This is the rear shell of an egg-shaped toy remote, 58.5 long and 43 across at its widest, 25.5 from the blunt end, which parts at z 0 from a front shell with 1.3 walls (y from the blunt end, x from the middle, mm; 200,000 a year). It holds three LR44 cells, 11.6 across and 16.2 long in a stack, with a spring 4.1 long when fitted and two 13.4 x 9 x 0.3 contacts whose 1.6 wide tabs stand 4.6 off centre; a 1.2 thick board at z 1.6 with 1.7 holes at x ±12.6, y 37.5, and a 2.0 hole for the closing screw at x 0, y 28; a 3 mm emitter at the tip; and a side slider near y 17. A door 14.6 wide and 1.4 thick covers y 17.1 to 40.9, with a 4 mm wide tab beyond its far edge and an ear at y 14 for a 2 x 8 screw, and the front shell has a post at y 28, ending at z 2.8, for a 1.7 x 8 screw; the remote must survive falls of 0.8 m.

Cells, board and door all need fixed places, and this shell provides them in one ABS moulding, whose wall is 1.3 mm thick at the back.

The battery well is 12.2 mm wide and 21.4 mm long: the stack, two contacts, the 0.5 mm dimple of one contact and the fitted spring. Grooves at both ends take the contacts, and slits let their tabs through the floor.

The screw that closes the egg sits at y 28 in the floor of this well. No screw but the door's shows outside, and the egg opens only after the cells are out. Its boss rises to z 1.6, so the same screw clamps the board against the front shell's post. Two posts with pegs locate the board, and a third supports it near the tip.

A lip 1 mm thick and 1.2 mm high enters the front shell with 0.15 mm of play; the rim is thickened inside to carry it. The door's tab hooks under the skin, and its screw has a 1.6 mm pilot in a boss of its own. A flat at y 0.25 lets the egg stand on end. Cut into the plain egg, it would reach only 3.0 mm from the axis, while the cells, their well and the door put the centre of mass about 3.7 mm behind it (some 100 g mm over 27 g), and the egg would fall over. So a foot 6 mm wide carries the flat back to z -6, 2.3 mm beyond the centre of mass; its rear corners stand 1 mm out of the egg's skin.

CAD program (CadQuery, mm):

```python
"""Egg rear."""

import math
import cadquery as cq

WALL = 1.2  # floors over the battery well, the door's ear and its screw hole
DRAFT = 0.7
SLIP = 0.2  # round a peg or in a pocket that only locates
TIP_ROOM = 0.7
CLEAR_D = 1.9
WELL_D = 3.8
WELL_BOSS_D = 5.9
LED_D = 3
LED_FLANGE_D = 3.8
LED_LONG = 5.2
LEVER_X = 2
LEVER_Y = 1.5
LEVER_STEP = 2
EGG_L, EGG_R, EGG_WIDEST, EGG_TAPER, EGG_WALL = 58.5, 21.5, 25.5, 0.04, 1.3
EGG_FLAT = 0.25  # depth of the flat at the blunt end
EGG_FOOT = (6, -6)  # width, and the z to which it carries the flat back, beyond the centre of mass
LIP_T, LIP_H, LIP_PLAY = 1, 1.2, 0.15
EMITTER_PROUD = 2.3
REMOTE_BOARD_Z, REMOTE_BOARD_T = 1.6, 1.2
EGG_POSTS, EGG_REST, EGG_POST_D, EGG_PEG_D = [(-12.6, 37.5), (12.6, 37.5)], (0, 47.5), 3, 1.5
SLIDER_AT, SLIDER_TURN = (-15, 19), 15  # square to the egg's wall
SLIDER = (4.5, 10.6, 4.4)
SLIDER_OUT = 4
WELL_W, WELL_Y, WELL_Z, WELL_WALL = 12.2, (18.3, 39.7), -6.2, 2.3
DOOR_W = 14.6
DOOR_Y = (17.1, 40.9)
DOOR_EAR_Y = 14
DOOR_EAR_W = 6
DOOR_SEAT = -16
DOOR_T = 1.4
DOOR_TAB = (4, 1.3, 1)
DOOR_PLAY = 0.15
DOOR_SCREW_L = 8
DOOR_PILOT_D = 1.6
DOOR_BOSS_D = 4.6
EGG_SCREW_Y, EGG_SCREW_SEAT = 28, 0.2  # under the cells, beyond the free spring's end
CONTACT = (13.4, 9, 0.3)
CONTACT_TAB = (1.6, 3.6)
CONTACT_TAB_X = 4.6
REMOTE_FACE = REMOTE_BOARD_Z + REMOTE_BOARD_T
EMITTER_Y = EGG_L + EMITTER_PROUD - LED_LONG
SLOPE = math.tan(math.radians(DRAFT))


def steps(a, b, count):
    return [a + (b - a) * k / count for k in range(count + 1)]


def pillars(points, d, tip, root):
    """Drafted round posts or holes along z, d across at the tip and wider at the root."""
    height = abs(root - tip)
    post = cq.Solid.makeCone(d / 2 + SLOPE * height, d / 2, height, dir=cq.Vector(0, 0, tip - root))
    return cq.Workplane(origin=(0, 0, root)).pushPoints(points).eachpoint(lambda loc: post.moved(loc), True)


def block(x0, x1, y0, y1, tip, root, corner=0):
    """A drafted rib or pocket along z, of these sizes at the tip and wider at the root."""

    def section(more):
        sketch = cq.Sketch().rect(abs(x1 - x0) + 2 * more, abs(y1 - y0) + 2 * more)
        return sketch.vertices().fillet(corner + more).reset() if corner else sketch

    return (
        cq.Workplane(origin=((x0 + x1) / 2, (y0 + y1) / 2, tip))
        .placeSketch(section(0), section(SLOPE * abs(root - tip)).moved(cq.Location(cq.Vector(0, 0, root - tip))))
        .loft(ruled=True)
    )


def pocket(at, length, width, tip, root, corner=0):
    return block(at[0] - length / 2, at[0] + length / 2, at[1] - width / 2, at[1] + width / 2, tip, root, corner)


def egg(side, inset=0.0):
    """The front or the rear half of the egg, smaller by inset all round."""
    point = lambda c, s: ((EGG_R - inset) * c * (1 - EGG_TAPER * max(s, 0) ** 2), EGG_WIDEST + ((EGG_L - EGG_WIDEST if s > 0 else EGG_WIDEST) - inset) * s)
    points = [point(math.sin(a), -math.cos(a)) for a in steps(0, 2 * math.pi, 24)[:-1]]
    outline = cq.Workplane().spline(points, periodic=True, makeWire=True).val()
    profile = cq.Sketch().face(outline).push([(EGG_R, EGG_L / 2)]).rect(2 * EGG_R, 2 * EGG_L, mode="i").reset()
    return cq.Workplane().placeSketch(profile).revolve(180, (0, 0, 0), (0, -side, 0))


def egg_section(inset):
    return egg(1, inset).faces("%PLANE").wires().toPending()


SLIDER_PLACE = cq.Location((*SLIDER_AT, REMOTE_BOARD_Z), (0, 0, SLIDER_TURN))
SLIDER_SLOT = cq.Plane(SLIDER_PLACE * cq.Location((-SLIDER[0] / 2 - SLIDER_OUT, 0, -SLIDER[2] / 2)))


def seam_openings():
    """For the emitter at the tip and the channel slider at the side; and the flat foot."""
    emitter = cq.Workplane("XZ", origin=(0, EGG_L, 0)).transformed(rotate=(0, 0, 45)).cylinder(8, LED_D / 2 + 0.05)
    flange = cq.Workplane("XZ", origin=(0, EMITTER_Y, 0)).transformed(rotate=(0, 0, 45)).cylinder(2.2, LED_FLANGE_D / 2 + 0.1)
    slot = cq.Workplane(SLIDER_SLOT).box(2 * SLIDER_OUT + 1, LEVER_X + 2 * LEVER_STEP + 1, LEVER_Y + 1)
    return cq.Workplane().box(EGG_R / 2, 2 * EGG_FLAT, EGG_R).union(emitter).union(flange).union(slot)


WELL_MIDDLE, WELL_L = (0, sum(WELL_Y) / 2), WELL_Y[1] - WELL_Y[0]
DOOR_SCREW_SEAT = DOOR_SEAT - 1.1
DOOR_PILOT_END = DOOR_SCREW_SEAT + DOOR_SCREW_L + TIP_ROOM


def door_prism(grow, ear_only=False):
    z = DOOR_SEAT if ear_only else DOOR_SEAT + 2
    r = DOOR_EAR_W / 2 + grow
    length = DOOR_Y[0] - DOOR_EAR_Y + (0.3 + grow if ear_only else 1)
    ear = (
        cq.Workplane(origin=(0, DOOR_EAR_Y, z))
        .moveTo(-r, 0)
        .threePointArc((0, -r), (r, 0))
        .lineTo(r, length)
        .lineTo(-r, length)
        .close()
        .extrude(-10)
    )
    if ear_only:
        return ear
    door = (
        cq.Workplane(origin=(0, sum(DOOR_Y) / 2, z))
        .rect(DOOR_W + 2 * grow, DOOR_Y[1] - DOOR_Y[0] + 2 * grow)
        .extrude(-10)
        .edges("|Z")
        .fillet(0.8 + grow)
    )
    return door.union(ear)


def door_catch():
    """The door's tab goes under the skin here."""
    catch = block(-DOOR_TAB[0] / 2 - 0.2, DOOR_TAB[0] / 2 + 0.2, DOOR_Y[1] + 0.05, DOOR_Y[1] + DOOR_TAB[1] + 1.5, -EGG_R, WELL_Z + 2)
    return catch.intersect(egg(-1, DOOR_T - 0.05))


def egg_rear_room(grow=0.0):
    """The rim is thicker inside, where it carries the lip."""
    inset = EGG_WALL + LIP_PLAY + LIP_T - grow
    rim = egg_section(inset).extrude(LIP_PLAY + LIP_T + 2 * LIP_H, combine=False)
    return egg(-1, inset).union(rim).translate((0, 0, -LIP_PLAY - LIP_T))


lip = (
    egg_section(EGG_WALL + LIP_PLAY)
    .extrude(LIP_H, combine=False)
    .cut(cq.Workplane(origin=(0, EGG_L, 0)).box(8, 8, 5))
    .cut(cq.Workplane(SLIDER_SLOT).box(8, 8, 5))
)
inside = (
    pocket(WELL_MIDDLE, WELL_W + 2 * WELL_WALL, WELL_L + 2 * WELL_WALL, WELL_Z + WALL, -EGG_R - 1, 1)
    .union(pillars([(0, DOOR_EAR_Y)], DOOR_EAR_W + 2.4, DOOR_SEAT + WALL, -EGG_R))
    .union(pillars([(0, DOOR_EAR_Y)], DOOR_BOSS_D, DOOR_PILOT_END + WALL, -EGG_R))
    .union(pillars([*EGG_POSTS, EGG_REST], EGG_POST_D, 0, -EGG_R))
    .intersect(egg(-1, EGG_WALL / 2))
    .union(cq.Workplane().pushPoints([*EGG_POSTS, EGG_REST]).circle(EGG_POST_D / 2).extrude(REMOTE_BOARD_Z))
)
recess = (
    door_prism(DOOR_PLAY)
    .cut(egg(-1, DOOR_T + DOOR_PLAY))
    .union(door_prism(DOOR_PLAY - 0.05, ear_only=True))
)
shell = (
    egg(-1)
    .union(block(-EGG_FOOT[0] / 2, EGG_FOOT[0] / 2, EGG_FLAT / 2, 2, EGG_FOOT[1], 0))  # the foot, rooted in the wall; seam_openings trims it to the flat
    .union(lip)
    .cut(egg_rear_room())
    .union(inside)
    .union(pillars([(0, EGG_SCREW_Y)], WELL_BOSS_D, REMOTE_BOARD_Z, WELL_Z + 0.5))
    .union(pillars(EGG_POSTS, EGG_PEG_D, REMOTE_FACE + 0.6, REMOTE_BOARD_Z))
    .cut(recess)
    .cut(pocket(WELL_MIDDLE, WELL_W, WELL_L, WELL_Z, -EGG_R - 1))
    .cut(door_catch())
    .cut(block(-DOOR_TAB[0] / 2 - 0.3, DOOR_TAB[0] / 2 + 0.3, WELL_Y[1] - 1, DOOR_Y[1] + 0.05, DOOR_SEAT + 0.8, -EGG_R))
)
for y, s in ((WELL_Y[1], -1), (WELL_Y[0], 1)):  # grooves for the contacts, and slits for their tabs
    shell = shell.cut(
        block(-(CONTACT[0] + SLIP) / 2, (CONTACT[0] + SLIP) / 2, y, y + s * (CONTACT[2] + SLIP), WELL_Z, -EGG_R - 1)
    ).cut(
        cq.Workplane(origin=(s * CONTACT_TAB_X, y + s * 0.5, WELL_Z)).box(CONTACT_TAB[0] + 0.6, 1, 2 * WALL + 1)
    )
shell = (
    shell.cut(pillars([(0, EGG_SCREW_Y)], WELL_D - 0.2, EGG_SCREW_SEAT, WELL_Z - 1))
    .cut(cq.Workplane(origin=(0, EGG_SCREW_Y, 0)).cylinder(6, CLEAR_D / 2))
    .cut(cq.Workplane(origin=(0, DOOR_EAR_Y, DOOR_PILOT_END)).circle(DOOR_PILOT_D / 2).extrude(-DOOR_SCREW_L))
    .cut(seam_openings())
)

result = shell
```
